Design the driven gear of a hydraulic pump's larger section. It meshes at 31.4 mm centres with a 12-tooth gear of module 2.5, 20° and profile shift 0.3, 32 mm wide, and turns in a 36.5 mm aluminium bore whose wall its teeth must seal against. Measured outward from each gear face, an 18 mm bush reaches from 1 to 19 mm and a closed wall stands at 20 mm. The bushes sit in bearing blocks, which have 0.05 mm of play in the same bore and are pressed by oil against both gear faces to seal them. Oil at 175 bar pushes it sideways with up to 20.4 kN at 500 to 3,000 rpm, in mineral oil up to 80 °C; the yearly need is 3,000.

Teeth and journals both need a hard skin over a tough core, so gear and journals are one piece of 16MnCr5, turned from bar, hobbed, carburised and hardened. Journals, tooth tips and gear faces are ground after that, as hardening can warp the piece by more than the gap at the tips.

The gear copies its mate's 12 teeth and 32 mm width. Tips of 36.45 mm leave 0.025 mm to the bore wall while the gear is centred. Under load the play of bushes and blocks lets it move 0.025 + 0.025 = 0.05 mm toward the inlet, so as the pump runs in, the tips cut a track about 0.025 mm deep in the aluminium and seal there. The 25.25 mm root stands well above the journals, so the hob runs out freely at both ends.

Journals are 17.95 mm, for 0.05 mm of play in the bushes, and 19.5 mm long, 0.5 mm short of the walls. A relief 2 mm long and 0.5 mm deep beside each gear face lets the grinding wheel run out. That leaves about 17 mm bearing in each bush: 10.2 kN / (18 x 17) = 33 MPa. Centre holes of 60° in both ends locate the piece for turning and grinding.

The model, in CadQuery:

```python
"""Front idler."""

from math import cos, hypot, pi, radians, sin, tan
import cadquery as cq

MODULE, TEETH, SHIFT, PRESSURE_ANGLE = 2.5, 12, 0.3, 20
BACKLASH, ROOT_FILLET = 0.05, 1.0
FRONT_GEAR = 32
BORE = MODULE * (TEETH + 2 + 2 * SHIFT)
TIP_D, ROOT_D = BORE - 0.05, BORE - 4.5 * MODULE
BUSH_BORE = 18
JOURNAL_D, JOURNAL_L = BUSH_BORE - 0.05, 19.5
UNDERCUT_R, UNDERCUT_W = 0.5, 2  # for the grinding wheel
CENTRE_D = 5
CENTRE_DEEP = CENTRE_D * cos(radians(30))  # 60 degree centre holes
LEAD = 0.5  # lead-in chamfers


def polar(r, angle):
    return r * cos(angle), r * sin(angle)


def other(point):
    """The same point on the other flank of the gap."""
    x, y = point
    pitch = 2 * pi / TEETH
    return x * cos(pitch) + y * sin(pitch), x * sin(pitch) - y * cos(pitch)


def gear(width):
    """Involute teeth, the first on +x, cut as gaps from the tip circle."""
    alpha = radians(PRESSURE_ANGLE)
    base = MODULE * TEETH / 2 * cos(alpha)
    at_base = (pi / 2 + 2 * SHIFT * tan(alpha) - BACKLASH / MODULE) / TEETH + tan(alpha) - alpha
    flank = [polar(base / cos(a), at_base - tan(a) + a) for a in map(radians, range(0, 43, 6))]
    foot = polar(ROOT_D / 2, at_base)
    other_flank = [other(point) for point in reversed(flank)]
    gap = (
        cq.Workplane("XY")
        .moveTo(*foot)
        .lineTo(*flank[0])
        .spline(flank[1:], includeCurrent=True)
        .lineTo(*other_flank[0])
        .spline(other_flank[1:], includeCurrent=True)
        .lineTo(*other(foot))
        .threePointArc(polar(ROOT_D / 2, pi / TEETH), foot)
        .close()
        .extrude(-width)
        .edges("|Z")
        .filter(lambda e: hypot(e.Center().x, e.Center().y) < ROOT_D / 2 + 0.01)
        .fillet(ROOT_FILLET)
    )
    body = cq.Workplane("XY").circle(TIP_D / 2).extrude(-width)
    for i in range(TEETH):
        body = body.cut(gap.rotate((0, 0, 0), (0, 0, 1), i * 360 / TEETH))
    return body


def journal():
    """Plain journal on the gear's front face, with its undercut and centre hole."""
    r = JOURNAL_D / 2
    mid = UNDERCUT_R * cos(radians(45))
    return (
        cq.Workplane("XZ")
        .lineTo(r, 0)
        .threePointArc((r - mid, UNDERCUT_R - mid), (r - UNDERCUT_R, UNDERCUT_R))
        .lineTo(r - UNDERCUT_R, UNDERCUT_W - UNDERCUT_R)
        .threePointArc((r - mid, UNDERCUT_W - UNDERCUT_R + mid), (r, UNDERCUT_W))
        .lineTo(r, JOURNAL_L - LEAD)
        .lineTo(r - LEAD, JOURNAL_L)
        .lineTo(CENTRE_D / 2, JOURNAL_L)
        .lineTo(0, JOURNAL_L - CENTRE_DEEP)
        .close()
        .revolve(360, (0, 0, 0), (0, 1, 0))
    )


width = FRONT_GEAR
front = journal()
rear = front.mirror("XY", (0, 0, -width / 2))

result = gear(width).union(front).union(rear)
```
